A spindle motor's drive must know the shaft's speed and its angle, so that the spindle stops in the right place for a tool change. A magnetic sensor reads a toothed target on the shaft's tail.

- Shaft: seat of 30.03 mm, 14 mm long, behind a 36 mm shoulder. The shoulder is the datum.
- Sensor: made for teeth of module 0.5. Its face stands 32.8 mm from the axis and needs a gap of 0.3 mm. It covers the length from 1 mm ahead of the shoulder to 11.5 mm behind it.
- It reads one index mark per turn, 9.5 mm behind the shoulder.
- A ring of 56 mm diameter is clamped against the target's rear face by a screw in the shaft.
- Top speed 12,000 rpm, without a key.
- The target must come off for bearing changes.
- 3,000 a year.

The sensor's face and gap leave a tip radius of 32.5 mm. At module 0.5 that makes 128 teeth, since 0.5 x (128 + 2) / 2 = 32.5. At top speed the sensor sees 200 x 128 = 25,600 teeth a second.

C45 is magnetic, as the sensor needs, and cuts cleanly. The blank is turned, then hobbed while held on its bore, because run-out between bore and teeth would come straight out of the 0.3 mm gap. It is a plain cylinder 12 mm long, so the hob runs out freely at both ends.

The index mark is a 2 mm hole drilled 4 mm deep into the rim. It removes one tooth in that track only and leaves the rest of the width for counting.

The 30 mm bore is 0.03 mm tight on the shaft. Spin opens it by no more than 7,850 x 41² / 210e9 x 30 = 0.002 mm, so it needs no key. Two M6 threads on a 46 mm circle take a puller.

The part in build123d (millimetres):

```python
"""Encoder gear."""

from math import cos, pi, radians, sin, tan
from build123d import *

GEAR_BORE = 30
GEAR_MODULE = 0.5
GEAR_TEETH = 128
GEAR_L = 12
INDEX_Z = 9.5
INDEX_HOLE = (2, 4)
GEAR_R, PULLER_PCD = GEAR_MODULE * (GEAR_TEETH + 2) / 2, 46


def circle_of(pcd, count=4, start=45):
    return [(pcd / 2 * cos(radians(a)), pcd / 2 * sin(radians(a))) for a in (start + i * 360 / count for i in range(count))]


m, flank = GEAR_MODULE, tan(radians(20))
pitch_r = m * GEAR_TEETH / 2
foot, tip = pi * m / 4 + 1.5 * m * flank, pi * m / 4 - m * flank
with BuildPart() as part:
    with BuildSketch():
        Circle(pitch_r - 1.25 * m)
        with PolarLocations(pitch_r, GEAR_TEETH):
            Polygon((-1.5 * m, -foot), (m, -tip), (m, tip), (-1.5 * m, foot), align=None)
    extrude(amount=GEAR_L)
    Hole(GEAR_BORE / 2)
    with Locations(circle_of(PULLER_PCD, 2, 90)):  # M6, for a puller
        Hole(6 / 2)
    with Locations(Location((GEAR_R, 0, INDEX_Z), (0, 90, 0))):  # one tooth is missing in the index track
        Hole(INDEX_HOLE[0] / 2, INDEX_HOLE[1])

result = part.part
```
